Design the upright rib that stands on each side of a rover's wire connector, supports the deck there and holds it down by friction, so that a teacher can still lift it off. Take x forward from the middle axle and heights from the deck's underside: two cross members, 3 mm thick, stand at x 1.5 and 11.5 with slots 3 mm wide and 6 mm deep in their top edges; the floor's top is at −29.3, with a slot 11 × 3 mm centred at x 25.5; and the 3 mm deck has a slit 36.1 × 3 mm centred at x 11.75. A thumb on the connector can put about 11 N on one rib, and 100,000 ribs are needed a year.

One flat shape can bridge the cross members, stand on the floor and grip the deck, so the rib is cut whole from 3 mm faced foam on a steel-rule die.

The bridge is 12 mm deep. Notches 6 mm high from below fit the members' 6 mm slots, so both top edges finish level under the deck.

A tab 36.5 mm long rises through the 36.1 mm slit. The 0.4 mm of squeeze holds the deck, yet lets it be pulled off. The tab stands 6 mm above the deck, and because it lies right over both notches, 15 mm of board remains there. Its upper corners have radii of 2 and 4 mm, which guide the deck on.

Beyond the tab, a 4 mm shoulder at each end supports the deck from below. At the front, a leg 17 mm wide goes down to the floor, with an 11.4 mm tab for the 11 mm slot.

The part in CadQuery (millimetres):

```python
"""Deck rib. Sits across both bulkheads, with a leg on the front floor; its top tab holds the deck, beside the connector.

Drawn flat: x is the brief's x, and y is the height, with the deck's underside at y = 50 (DECK_Z), not 0."""

import cadquery as cq

BOARD = 3.0
TAB_GRIP = 0.4  # a tab is this much longer than its slot
TAB = 11.0
TAB_LEAD = 0.6  # lead-in radius at a tab's corners
DECK_Z = 50.0
FLOOR_Z = 17.7
FLOOR_TOP = FLOOR_Z + BOARD
KEEPER_X0, KEEPER_X1, KEEPER_TOP, KEEPER_R = -6.5, 30.0, 59.0, (2.0, 4.0)
RIB_SHOULDER, RIB_TAB_X, RIB_LEG = 4.0, 25.5, 17.0
BULKHEAD_X = (1.5, 11.5)
LAP = 6.0


def plate(corners):
    """A board through (x, y) or (x, y, radius) corners."""
    body = cq.Workplane("XY").polyline([c[:2] for c in corners]).close().extrude(BOARD)
    for x, y, radius in (c for c in corners if len(c) == 3):
        body = body.edges(cq.selectors.NearestToPointSelector((x, y, BOARD / 2))).fillet(radius)
    return body


def tab(middle, length, edge):
    """The corners of a tab, one board long, below an edge that is followed anticlockwise."""
    half = (length + TAB_GRIP) / 2
    tip = edge - BOARD
    return [(middle - half, edge), (middle - half, tip, TAB_LEAD), (middle + half, tip, TAB_LEAD), (middle + half, edge)]


rear, front, low = KEEPER_X0 - RIB_SHOULDER, KEEPER_X1 + RIB_SHOULDER, DECK_Z - 2 * LAP
keeper = [(KEEPER_X1, DECK_Z), (KEEPER_X1, KEEPER_TOP, KEEPER_R[1]), (KEEPER_X0, KEEPER_TOP, KEEPER_R[0]), (KEEPER_X0, DECK_Z)]
leg = [(front - RIB_LEG, low, 1.0), (front - RIB_LEG, FLOOR_TOP), *tab(RIB_TAB_X, TAB, FLOOR_TOP), (front, FLOOR_TOP)]
slots = cq.Workplane("XY").pushPoints([(x, low) for x in BULKHEAD_X]).rect(BOARD, 2 * LAP).extrude(BOARD)

result = plate([(rear, low, 1.0), *leg, (front, DECK_Z), *keeper, (rear, DECK_Z)]).cut(slots)
```
